A heated iron presses the smallest silk petals with this tip. Between uses it stands upright in a desk stand.

Heights are from the foot of the shank:

- The iron takes a 6 mm round shank up to 20 mm and clamps it with a side screw.
- In the stand the foot rests on a flat floor. A 6.2 mm sleeve guides the shank from 10 to 23 mm, and its rim ends at 23.5 mm.
- At least 30 mm must stand above the rim.
- The working end is a ball of 2.5 mm or less. Ten millimetres behind its centre the tip may be no thicker than 4 mm, to reach into a bud.
- The size must be stamped where it can be read in the stand, and clear of the iron.
- Load: 30 N on the ball, along or across, at 200 °C.
- 150 a year.

The danger is bending behind the ball. A straight 1.3 mm neck 10 mm long would see 30 x 10/0.216, about 1,400 MPa, and fold. So the neck, about 1.3 mm thick, widens at once into a taper that reaches 6 mm at 36 mm from the foot. The stress then peaks at about 150 MPa, where the taper is 1.67 mm thick. Ten millimetres behind the ball's centre it is 3.6 mm.

The tip is turned in one piece from drawn 6 mm C360 brass, so the shank keeps the rod's own size, and is then polished. The ball is 2 mm, with a 0.2 mm radius where it meets the neck. The top is at 57 mm, 33.5 mm above the rim.

A flat 0.7 mm deep is milled from 22 to 31.5 mm for the stamp. It starts above the iron, and most of it shows above the rim. A 0.5 mm chamfer leads the foot into the sleeve.

CAD program (CadQuery, mm):

```python
"""Small ball tip."""

from math import hypot, sqrt
import cadquery as cq

SHANK_D = 6  # drawn rod, h9, for the 6 mm socket of a flower iron
FOOT_CHAMFER = 0.5
SMALL_TIP = dict(d=2, centre=56, neck_d=1.3, taper_from=36)
NECK_R = 0.2
FLAT_DEPTH, FLAT_FROM, FLAT_TO = 0.7, 22, 31.5  # the smallest tip's pad, clear of the iron


def drop(ball_d, neck_d):
    """How far under its centre a ball meets its neck."""
    return sqrt(ball_d**2 - neck_d**2) / 2


def shank(length):
    return (
        cq.Workplane("XY")
        .circle(SHANK_D / 2)
        .extrude(length)
        .faces("<Z")
        .edges()
        .chamfer(FOOT_CHAMFER)
    )


def ball_profile(d, centre, neck_d, start, neck_r):
    """Half section of a ball on a neck that rises from the shank's diameter at z = start."""
    neck = (neck_d / 2, centre - drop(d, neck_d))

    # unit vector up the neck; (uz, -ux) points out of it
    dx, dz = neck[0] - SHANK_D / 2, neck[1] - start
    ux, uz = dx / hypot(dx, dz), dz / hypot(dx, dz)

    # centre of the neck fillet: neck_r off the neck and neck_r off the ball
    reach = d / 2 + neck_r
    px, pz = neck[0] + neck_r * uz, neck[1] - neck_r * ux - centre
    along = px * ux + pz * uz
    t = -along - sqrt(along**2 - px**2 - pz**2 + reach**2)
    fx, fz = px + t * ux, pz + t * uz  # from the ball's centre

    on_neck = (neck[0] + t * ux, neck[1] + t * uz)
    on_ball = (fx * d / 2 / reach, centre + fz * d / 2 / reach)
    return (
        cq.Workplane("XZ")
        .moveTo(0, start)
        .lineTo(SHANK_D / 2, start)
        .lineTo(*on_neck)
        .tangentArcPoint(on_ball, relative=False)
        .threePointArc((d / 2, centre), (0, centre + d / 2))
        .close()
    )


def ball_tip(d, centre, neck_d, taper_from):
    ball = ball_profile(d, centre, neck_d, taper_from, NECK_R).revolve(
        360, (0, 0, 0), (0, 1, 0)
    )
    return shank(taper_from).union(ball)


flat = (
    cq.Workplane("XZ", origin=(0, -SHANK_D / 2, 0))
    .center(0, (FLAT_FROM + FLAT_TO) / 2)
    .rect(SHANK_D, FLAT_TO - FLAT_FROM)
    .extrude(-FLAT_DEPTH)
)

result = ball_tip(**SMALL_TIP).cut(flat)
```
